An M6 bolt crosses a rectangular steel tube 50 wide with 2 mm walls, and tightening it to about 6 kN would dent the tube. This part stands inside and takes that force. The near wall has a 12.2 hole and the far wall a 6.6 hole, on one axis. A flat-sided saddle slides over the tube afterwards and lies close against both outer faces, so nothing may stand proud. Each trainer has four such bolts, which makes 1200 pieces a year.

The sleeve enters through the near wall and stops against the inside of the far one, so its length is 50 - 2 = 48 mm. An outside of 12 passes the 12.2 hole, and a bore of 7 clears the M6 bolt. The ring between them has 75 mm2, so 6 kN presses it with 80 MPa, well within S235.

It is cut from tube on the lathe, which gives square ends at the right length. The outer end has a 1.5 mm chamfer. Sunk in the wall, it makes a groove for a ring of weld that can be ground flush and still hold, so the saddle slides over it. The inner end stays square and keeps its full bearing face, because it is only pressed against the far wall.

CAD program (CadQuery, mm):

```python
"""Bow sleeve."""

import cadquery as cq

FRAME_TUBE = (50, 25, 2)
RAIL_TUBE = (40, 20, 2.5)
FRAME_W = FRAME_TUBE[0]
RAIL_SLEEVE = (12, 7, RAIL_TUBE[1] - RAIL_TUBE[2])
BOW_SLEEVE = (*RAIL_SLEEVE[:2], FRAME_W - FRAME_TUBE[2])
WELD_CHAMFER = 1.5  # the sleeves' welds are dressed flush


def crush_sleeve(outside, bore, length):
    return (
        cq.Workplane("XY")
        .circle(outside / 2)
        .extrude(length)
        .faces("<Z")
        .chamfer(WELD_CHAMFER)
        .faces(">Z")
        .workplane()
        .hole(bore)
    )


result = crush_sleeve(*BOW_SLEEVE)
```
